A free-swinging rudder steers a towed vehicle upright when it rolls, because a weight on a long arm falls to the low side. The arm lies along the top edge of the rudder blade, which is 12 mm thick and reaches from 54 mm ahead of the hinge to 158 behind it. The blade has M5 nuts for screws from above at 35 ahead, 50 behind and 135 behind. The weight, 0.41 kg of stainless steel and 44 mm across, sits on top of the arm 542 behind the hinge and is held by an M8 screw from below. Arm and weight are the highest parts of the vehicle, where mass works against its stability. Deckhands will lean on its end with some 200 N. It lives in sea water; five are needed a year.

A hand on the end decides the section. At the last blade screw, 200 N × 425 mm makes 85 N m. Flat bar of 31.75 x 12.7 mm, less the full 11 mm width of the countersink, has 552 mm³ left: 154 MPa, well under the yield of 6061-T6.

Steel would be stronger than needed and in the wrong place. This bar weighs 0.67 kg in aluminium and about 2 kg in stainless, at the very top of the vehicle. Paint keeps the sea off its open faces, but not off the seats of the weight and the stainless screws, which break the paint; there the aluminium would pit. So weight and screws must be bedded in sealant and painted over once they are in, and chips touched up.

The bar is sawn to 614 mm, flush with the blade's front and 18 mm past the weight's centre. The rest is holes from one jig: three countersunk for M5, so that nothing stands up to catch a line, and a 9 mm one for the weight's screw. Its edges are broken because it will be handled.

The part in FreeCAD (millimetres):

```python
"""Rudder arm."""

import FreeCAD as App
import Part
from FreeCAD import Vector

CLEAR = {3: 3.4, 4: 4.5, 5: 5.5, 6: 6.6, 8: 9, 10: 11}
HORN = 54
TILLER_W, TILLER_T, TILLER_END, TILLER_SCREWS = 31.75, 12.7, 560, (-35, 50, 135)
WEIGHT_AT = 542


def countersunk(shape, d, depth, at):
    """Clearance and seat for ISO 10642."""
    seat = 1.12 * d
    shape = shape.cut(Part.makeCylinder(CLEAR[d] / 2, depth, at - Vector(0, 0, depth)))
    return shape.cut(Part.makeCone(0, seat, seat, at - Vector(0, 0, seat)))


arm = Part.makeBox(HORN + TILLER_END, TILLER_W, TILLER_T, Vector(-HORN, -TILLER_W / 2, 0))
for x in TILLER_SCREWS:
    arm = countersunk(arm, 5, TILLER_T, Vector(x, 0, TILLER_T))
arm = arm.cut(Part.makeCylinder(CLEAR[8] / 2, TILLER_T, Vector(WEIGHT_AT, 0, 0)))

result = arm
Part.show(result)
```
